- One of two bearings in a robot hand's knuckle hinge, on the side where the angle is measured. Distances count outward from the hinge's middle.
- It sits in a fork cheek from 6.2 to 7.6 mm, with a 5 mm hole. A recess 6.3 mm across and 0.3 mm deep surrounds the hole on the outside.
- The hinge pin goes in from outside. Its end is 3.97 mm across, with a 0.1 mm chamfer on the leading edge, and reaches out to 7.8 mm. It turns in the bearing by 60° to 115°, slowly and greased.
- The moving lug's side face lies at 5.8 mm and must not rub on the cheek.
- An angle sensor rests on the cheek's outer face. A rim 6.24 mm inside and 0.3 mm deep has to centre it on the hinge axis.
- Radial load: about 135 N from the drive, and up to 70 N more when a load twists the hinge sideways. Six hinges a hand, 1,200 pieces a year.

Three jobs fall to one small ring: it carries the pin, spaces the lug and centres the sensor. I turn it from phosphor bronze.

The outside is 5.02 mm for a press in the 5 mm seat. Pressing can close the hole by up to 0.02 mm, so I ream it to 4.02 mm first, and the pin keeps 0.03 to 0.05 mm of play. Between the chamfers and the pin's end 1.87 mm of length bears, so the pressure is at most 205 / (4 × 1.87) = 27 MPa.

Under the flange it is 1.47 mm long. It stands 0.37 mm out of the cheek's inner face and stops 0.03 mm from the lug, so the lug runs on bronze.

The flange is 6.2 mm across and 0.6 mm thick. Half of that lies in the recess, and the other half stands proud for the sensor's rim. A small chamfer leads the bush into its seat. The hole is chamfered only at its inner end; the pin comes from outside, and the chamfer on its own end leads it in.

CAD program (OpenSCAD, mm):

```openscad
// Large head bush. z = 0 under its flange, 7.3 mm from the hinge's middle; +z points outward.

$fn = 96;

PRESS = 0.02;
BUSH_CLOSES = 0.02;  // a bush's hole closes by up to this in its seat, and is reamed so much over
head = 4;
seat = 5;
LUG_OUT = 5.8;
FORK_OUT = 7.6;
SIDE_PLAY = 0.03;
FLANGE_T = 0.3;
HEAD_FLANGE = 6.2;

// chamfers at its inner end: one leads it into its seat and the lugs past it, the other breaks the hole's edge
BUSH_NOSE = 0.2;
BUSH_MOUTH = 0.1;

face = FORK_OUT - FLANGE_T;  // how far from the fork's middle the bush's flange bears
hole = head + BUSH_CLOSES;
thick = FORK_OUT + FLANGE_T - face;
length = face - LUG_OUT - SIDE_PLAY;  // under the flange
r = hole / 2;
out = (seat + PRESS) / 2;

rotate_extrude()
    polygon([
        [r + BUSH_MOUTH, -length],
        [out - BUSH_NOSE, -length],
        [out, BUSH_NOSE - length],
        [out, 0],
        [HEAD_FLANGE / 2, 0],
        [HEAD_FLANGE / 2, thick],
        [r, thick],
        [r, BUSH_MOUTH - length]
    ]);
```
